Cats will pounce on this body, the rigid cover under the 1 mm fur of a robot mouse that measures 65 × 37 × 24 mm over the fur. With y from the nose tip, x from the centreline and z from the floor, it stands on the fur's hem at z 3.5, outside locating lips, and meets the belly plate's screw seats at z 4, at (0, 6.2) and (7, 56.9); it takes 1.5 mm eye stems at (±5.7, 11.1, 12.6), whisker knots of 1.4 mm near (±5.5, 5.7, 6.5), and a 9.6 × 2.1 mm ear tab at y 20, keyed from below at z 15.3 and pulled up with 50 N. It must lower over a 3.4 mm tail sleeve that rises at 50° from (0, 60.8, 9.1); inside, the gear case tops out at z 19.4 at y 46, and a button pushes the board, top at z 12.2, upward with 3 N at (−7.4, 22.6). We need 300,000 a year.

The shell is ABS with a 1 mm wall, injection moulded, and every opening lies in the line of draw, so the tool needs no slides. The eye holes become short slots for that reason, 2.0 × 1.6 mm seen from above. The tail's notch is 4.4 mm wide and open to the rim, which lets the shell come straight down over the tail.

A blow on the back should not bend the roof onto the gears. Two 2 mm posts therefore end about 0.1 mm above the gear case and pass the load down. A third post stops 0.05 mm above the board and backs it when the button is pressed.

Round the ear slot a collar with 1 mm walls reaches down to z 15.3, where the key bears on it and spreads the 50 N into the roof. Screw bosses of 3.4 mm, with 1.35 mm pilots, hang from the roof to meet the belly plate. Notches near the nose make room for the whisker knots.

CAD program (CadQuery, mm):

```python
"""Shell."""

import math
import cadquery as cq

WALL = 1.0
DRAFT = 1  # degrees
PLAY = 0.1  # between mouldings that sit together
LEAD_IN = 0.3
POST_D = 2.0
LENGTH = 65
BELLY = 1.5  # floor clearance
RIM = BELLY + WALL  # the top of the chassis plate
FUR = 1.0  # plush with its pile laid flat
SHELL_RIM = RIM + FUR  # the hem is clamped between the two
SHELL_OUT = FUR + 0.02  # depths under the fur's surface; the rest is glue
SHELL_IN = SHELL_OUT + WALL
ROWS = [  # y, half width, height of the back, fullness of the section
    (1, 3.6, 6.3, 2.0), (3, 6.4, 9.4, 2.0), (6, 8.8, 12.2, 2.0), (10.5, 11.5, 15.5, 2.0), (15.5, 13.8, 18.1, 2.1),
    (20, 15.2, 19.5, 2.2), (24, 16.1, 21.2, 2.2), (28, 16.8, 22.7, 2.2), (32, 17.3, 23.4, 2.2), (41.5, 18.6, 23.8, 2.25),
    (48, 17.6, 22.9, 2.25), (54, 15.2, 20.7, 2.25), (58.5, 12.2, 17.8, 2.2), (62.5, 7.5, 12.6, 2.1), (64.3, 3.9, 7.6, 2.0)]
BACK_Z = max(row[2] for row in ROWS)
EYE_Y, EYE_ANGLE = 10.6, 57  # degrees up the section
EYE_STEM = 1.5
WHISKER_ROOTS = [(6.2, 44), (3.3, 29)]  # y and degrees up the section: upper, lower
KNOT_DEPTH = 1.4
KNOT_WINDOW = 2.4
EAR_TAB_W = 9.6
EAR_TAB_Y = (18.9, 21)
EAR_SEAT = 15.3
AXLE_Y = 48
WHEEL_D = 14
MODULE = 0.3
PINION, GEAR = (9, 0.4, 1.75), (27, -0.4, 4.23)
AXLE_PINION, IDLER_GEAR, TAIL_GEAR = (11, 0.3, 2.04), (22, -0.3, 3.51), (12, 0.3, 2.19)
STAGE_ANGLES = (156, 58, 0)  # axle to second gear, second to first gear, first gear to motor
IDLER_ANGLES = (-4, -10)  # axle to idler, idler to tail pinion
GAP = 0.2
GEAR_ROOM = 0.3
AXLE_Z = WHEEL_D / 2
NOTCH_W = 4.4
NOTCH_TOP = 13.3
BOARD_Z = 11.4
BOARD_T = 0.8
BUTTON_AT = (-7.4, 22.6)
BODY_SCREWS = [(0, 6.2), (7, 56.9)]
SCREW_SEAT = 3
SCREW_D = 1.7
PILOT_D = 1.35
PILOT_L = 5.7


def polar(r, degrees):
    return cq.Vector(r * math.cos(math.radians(degrees)), r * math.sin(math.radians(degrees)), 0)


def stage(driver, follower, degrees):
    """From one gear's centre to the next."""
    return polar(MODULE * (driver[0] + follower[0]) / 2, degrees)


SECOND = stage(GEAR, PINION, STAGE_ANGLES[0])
FIRST = SECOND + stage(GEAR, PINION, STAGE_ANGLES[1])
IDLER = stage(AXLE_PINION, IDLER_GEAR, IDLER_ANGLES[0])
APEX = IDLER + stage(IDLER_GEAR, TAIL_GEAR, IDLER_ANGLES[1])


def lean(height):
    return abs(height) * math.tan(math.radians(DRAFT))


def post(at, d, foot, tip):
    """A boss that hangs from its foot, of diameter d at its tip, with draft toward its foot."""
    cone = cq.Solid.makeCone(d / 2, d / 2 + lean(foot - tip), foot - tip, cq.Vector(*at, tip))
    return cq.Workplane(obj=cone)


def bore(at, d, mouth, end, lead=LEAD_IN):
    """A seat with a lead-in at its mouth."""
    cone = cq.Solid.makeCone(d / 2 + lead, d / 2, lead, cq.Vector(*at, mouth))
    return cq.Workplane("XY", origin=(*at, mouth)).circle(d / 2).extrude(end - mouth).union(cq.Workplane(obj=cone))


def between(table, y):
    k = min(max(sum(p[0] <= y for p in table), 1), len(table) - 1)
    (y0, a), (y1, b) = table[k - 1], table[k]
    return a + (b - a) * (y - y0) / (y1 - y0)


CONTOURS = {}


def contour(column, depth):
    """The plan (column 1) or the line of the back (column 2), so deep under the fur's surface."""
    if (column, depth) not in CONTOURS:
        points = [(0, 0), *((row[0], row[column] - BELLY * (column - 1)) for row in ROWS), (LENGTH, 0)]
        line = cq.Edge.makeSpline(
            [cq.Vector(x, y, 0) for x, y in points],
            tangents=[cq.Vector(0, 1, 0), cq.Vector(0, -1, 0)],
            scale=False,
        )
        places = [(line.positionAt(k / 400), line.tangentAt(k / 400)) for k in range(401)]
        CONTOURS[column, depth] = [(p.x + depth * t.y, p.y - depth * t.x) for p, t in places]
    return CONTOURS[column, depth]


def skin(y, angle, depth=0):
    """The point of the section at y that lies so many degrees up from the left rim."""
    half, high = (between(contour(column, depth), y) for column in (1, 2))
    n = between([(0, 2), *((row[0], row[3]) for row in ROWS), (LENGTH, 2)], y)
    way = polar(1, angle)
    size = (abs(way.x) ** n + abs(way.y) ** n) ** (1 / n)
    return cq.Vector(half * way.x / size, y, BELLY + high * way.y / size)


def outward(y, angle):
    return (skin(y + 0.2, angle) - skin(y - 0.2, angle)).cross(skin(y, angle + 1) - skin(y, angle - 1)).normalized()


def stations(depth, count):
    return [LENGTH / 2 - (LENGTH / 2 - depth) * math.cos(math.radians(2 + 176 * k / (count - 1))) for k in range(count)]


def lofted(rows, floor):
    """The solid under rows of points, each an arch from the left rim to the right, cut off at floor."""
    sections = []
    for points in rows:
        rise = (points[1] - points[0]).Length
        arch = cq.Edge.makeSpline(
            points,
            tangents=[cq.Vector(0, 0, rise), cq.Vector(0, 0, -rise)],
            parameters=[float(k) for k in range(len(points))],
            scale=False,
        )
        sections.append(cq.Wire.assembleEdges([arch, cq.Edge.makeLine(points[-1], points[0])]))
    room = cq.Solid.makeBox(LENGTH, 2 * LENGTH, LENGTH, cq.Vector(-LENGTH / 2, -LENGTH / 2, floor))
    return cq.Solid.makeLoft(sections).intersect(room).Solids()[0]


def dome(depth, floor=RIM):
    """All of the body that lies deeper than depth."""
    rows = [[skin(y, angle, depth) for angle in range(0, 181, 15)] for y in stations(depth, 36)]
    return cq.Workplane(obj=lofted(rows, floor))


def eye_slot(side):
    """A slot in the line of draw."""
    angle = EYE_ANGLE if side > 0 else 180 - EYE_ANGLE
    way = outward(EYE_Y, angle)
    middle = skin(EYE_Y, angle) - way * (SHELL_OUT + WALL / 2)
    return (
        cq.Workplane("XY", origin=middle.toTuple())
        .slot2D(EYE_STEM + 0.5, EYE_STEM + PLAY, math.degrees(math.atan2(way.y, way.x)))
        .extrude(2 * WALL, both=True)
    )


def under_whiskers(side, share, depth):
    """So deep under the fur, that share of the way from the upper root to the lower."""
    y, angle = (a + (b - a) * share for a, b in zip(*WHISKER_ROOTS))
    point = skin(y, angle) - outward(y, angle) * depth
    return cq.Vector(side * point.x, point.y, point.z)


def tail_notch():
    """It is open to the rim, so that the shell comes down over the tail."""
    return (
        cq.Workplane("XZ", origin=(0, LENGTH, 0))
        .slot2D(2 * NOTCH_TOP, NOTCH_W, 90)
        .extrude(LENGTH - (AXLE_Y + APEX.x))
    )


def knot_notch(side):
    """A whisker's knot lies in it."""
    a, b = (under_whiskers(side, 0.5, depth) for depth in (KNOT_DEPTH, -WALL))
    way = cq.Vector(b.x - a.x, b.y - a.y, 0)
    height = BACK_Z / 2 - SHELL_RIM
    mouth = KNOT_WINDOW + 2 * lean(height)
    plane = cq.Plane(((a.x + b.x) / 2, (a.y + b.y) / 2, SHELL_RIM), way.toTuple(), (0, 0, 1))
    return (
        cq.Workplane(plane)
        .slot2D(way.Length + mouth, mouth)
        .workplane(offset=height)
        .slot2D(way.Length + KNOT_WINDOW, KNOT_WINDOW)
        .loft(ruled=True)
    )


GEAR_R = GEAR[2] + GEAR_ROOM

slot = (EAR_TAB_W + GAP, EAR_TAB_Y[1] - EAR_TAB_Y[0] + GAP)
ear_seat = cq.Workplane("XY", origin=(0, sum(EAR_TAB_Y) / 2, EAR_SEAT))
ear_height = BACK_Z - EAR_SEAT
spread = lean(ear_height)


def collar_outline(grow):
    return cq.Sketch().rect(*(size + 2 * grow for size in slot)).vertices().fillet(grow)


# the collar on which the ears' key bears
bosses = ear_seat.placeSketch(
    collar_outline(WALL),
    collar_outline(WALL + spread).moved(cq.Location(cq.Vector(0, 0, ear_height))),
).loft(ruled=True)
for at in BODY_SCREWS:
    bosses = bosses.union(post(at, 2 * SCREW_D, BACK_Z, SCREW_SEAT + WALL))
for side in (1, -1):  # posts that carry a load on the back down to the axle
    bosses = bosses.union(
        post((side * POST_D, AXLE_Y + FIRST.x), POST_D, BACK_Z, AXLE_Z + FIRST.y + GEAR_R + WALL + GAP)
    )
bosses = bosses.union(post(BUTTON_AT, POST_D, BACK_Z, BOARD_Z + BOARD_T + PLAY / 2))  # backs the switch
bosses = bosses.intersect(dome(SHELL_OUT + WALL / 2))

shell = dome(SHELL_OUT, SHELL_RIM).cut(dome(SHELL_IN)).union(bosses)
for at in BODY_SCREWS:
    shell = shell.cut(bore(at, PILOT_D, SCREW_SEAT + WALL, SCREW_SEAT + PILOT_L))
shell = shell.cut(
    ear_seat.rect(*slot)
    .workplane(offset=ear_height)
    .rect(*(size + 2 * spread for size in slot))
    .loft(ruled=True)
)
for side in (1, -1):
    shell = shell.cut(eye_slot(side))
for side in (1, -1):
    shell = shell.cut(knot_notch(side))
shell = shell.cut(tail_notch())

result = shell
```
